- A wire feeder on a welding robot must stay electrically apart from the steel shelf that it stands on. This part goes between them.
- Voltage if the feeder's own insulation fails: about 100 V, with conductive grinding dust about.
- Datum: the start of the shelf's flat, on its centre line; x along the shelf.
- Shelf: 128 mm long, 54 mm wide, with a bend before x 0.
- Four screws at x 22 and 116, y ±16, each in an insulating bush 9.7 mm across that reaches up from below the shelf.
- The feeder's base covers x 11 to 127 and y −62 to 24, so it is wider than the shelf on one side.
- The gap between shelf and feeder is 3 mm, fixed by the wire's height.
- Load: 3.2 kg of feeder and the clamping of four M6 screws.
- 1,000 a year.

Dust is the real risk: it settles on the edges and bridges a short gap. So the pad stands out 5 mm past the shelf's sides and end. From the shelf's edge a leak has to creep 5 mm along the underside and 3 mm up the pad's edge, 8 mm in all.

Phenolic laminate insulates and keeps its thickness under clamped screws, where rubber would creep and let them loosen. It comes as 3 mm sheet, the height of the gap, and is routed and drilled. A laser would leave conductive char on its edges and in its holes, whose walls run straight from shelf to feeder.

The pad is 131 × 64 mm with 4 mm corners. It starts at x 2, just clear of the bend, so that it lies flat. The steel runs on bare there, but the feeder's base starts 9 mm further in, so a leak has to creep 3 mm up the pad's edge and 9 mm along its top, 12 mm in all. Its four 10 mm holes let the bushes pass into the pad, and no screw then meets bare shelf.

CAD program (build123d, mm):

```python
"""Feeder pad."""

import math
from collections import namedtuple
from build123d import *

PITCH = {3: 0.5, 4: 0.7, 5: 0.8, 6: 1, 8: 1.25, 10: 1.5, 12: 1.75, 16: 2}  # ISO 261
CLEARANCE = {3: 3.4, 4: 4.5, 5: 5.5, 6: 6.6, 8: 9, 10: 11, 16: 18}  # ISO 273 medium, but for M16, which has 17.5 there
HEAD = {3: 5.5, 4: 7, 5: 8.5, 6: 10, 8: 13, 10: 16, 16: 24}  # ISO 4762
WASHER = {5: (5.3, 10, 1), 6: (6.4, 12, 1.6), 8: (8.4, 16, 1.6), 10: (10.5, 20, 2)}  # ISO 7089: bore, outside, thickness
Holes = namedtuple("Holes", "name way level points d depth kind pitch sink", defaults=("drill", 0, 0))  # kind: drill, flat, ream, flat ream, tap, tap through; sink: a 90 degree mouth
Strip = namedtuple("Strip", "thick radius width legs bends holes")  # holes: leg, along it, across, diameter


class Bolts(namedtuple("Bolts", "m length grip points")):
    """A set of ISO 4762 screws, with the holes that they need."""

    def through(self, way, level):
        """Clearance holes in the piece whose joint face lies at level."""
        return Holes(f"M{self.m} clearance holes", way, level + sign(way) * self.grip, self.points, CLEARANCE[self.m], self.grip)

    def sunk(self, way, level, depth):
        """Counterbores for the heads."""
        return Holes(f"M{self.m} counterbores", way, level + sign(way) * (self.grip + depth), self.points, HEAD[self.m] + 1, depth, "flat")

    def tapped(self, way, level, wall=0):
        """Blind threads, or threads right through a wall."""
        depth = wall or math.ceil(self.length - self.grip + 2 * PITCH[self.m])
        return Holes(f"M{self.m} threads", way, level, self.points, self.m, depth, "tap through" if wall else "tap", PITCH[self.m])

    def about(self, centre, turn=0):
        c, s = math.cos(math.radians(turn)), math.sin(math.radians(turn))
        return self._replace(points=[(centre[0] + u * c - v * s, centre[1] + u * s + v * c) for u, v in self.points])


def sign(way):
    return 1 if way[0] == "+" else -1


def oblong(u0, u1, v0, v1, r):
    """The four corner circles of a rounded rectangle."""
    return [(u0 + r, v0 + r, r), (u1 - r, v0 + r, r), (u1 - r, v1 - r, r), (u0 + r, v1 - r, r)]


AXIS = (0, 0)
FEEDER_BRACKET = Strip(5, 8, 54, (46, 36, 128), (90, -90), [(0, 10, -16, 6.6), (0, 10, 16, 6.6), (0, 28, -16, 6.6), (0, 28, 16, 6.6), (2, 22, -16, 10), (2, 116, -16, 10), (2, 22, 16, 10), (2, 116, 16, 10), (2, 60, 6, 5)])
INSULATOR, FEEDER_PAD = (16, 2, 9.7), 3  # bushes pass right through the shelf into a pad, and keep the feeder off the arm: flange, its thickness, spigot
FEEDER_BOLTS = Bolts(6, 20, FEEDER_BRACKET.thick + FEEDER_PAD + INSULATOR[1] + WASHER[6][2], [(along, across) for leg, along, across, d in FEEDER_BRACKET.holes if leg == 2 and d > 5])


def point(way, level, at=AXIS):
    u, v = at
    return Vector(*{"X": (level, u, v), "Y": (u, level, v), "Z": (u, v, level)}[way[1]])


def outlined(way, level, outline):
    """A face whose edge runs anticlockwise round circles (u, v, radius) on their tangents; a negative radius is a hollow."""
    normals = []
    for (u0, v0, r0), (u1, v1, r1) in zip(outline, outline[1:] + outline[:1]):
        normals.append(math.atan2(v1 - v0, u1 - u0) - math.acos((r0 - r1) / math.hypot(u1 - u0, v1 - v0)))

    def on(c, angle):
        return point(way, level, (c[0] + c[2] * math.cos(angle), c[1] + c[2] * math.sin(angle)))

    edges = []
    for k, c in enumerate(outline):
        come, go = normals[k - 1], normals[k]
        sweep = (go - come) % math.tau if c[2] > 0 else -((come - go) % math.tau)
        if c[2]:
            edges.append(Edge.make_three_point_arc(on(c, come), on(c, come + sweep / 2), on(c, go)))
        edges.append(Edge.make_line(on(c, go), on(outline[(k + 1) % len(outline)], go)))
    return Face(Wire(edges))


def plate(outline, thick, holes=(), windows=()):
    """holes: (points, diameter); windows: outlines."""
    with BuildPart() as part:
        with BuildSketch():
            add(outlined("+Z", 0, outline))
            for points, d in holes:
                with Locations(*points):
                    Circle(d / 2, mode=Mode.SUBTRACT)
            for window in windows:
                add(outlined("+Z", 0, window), mode=Mode.SUBTRACT)
        extrude(amount=thick)
    return part.part


half = FEEDER_BRACKET.width / 2 + 5

result = plate(oblong(2, FEEDER_BRACKET.legs[2] + 5, -half, half, 4), FEEDER_PAD, [(FEEDER_BOLTS.points, 10)])
```
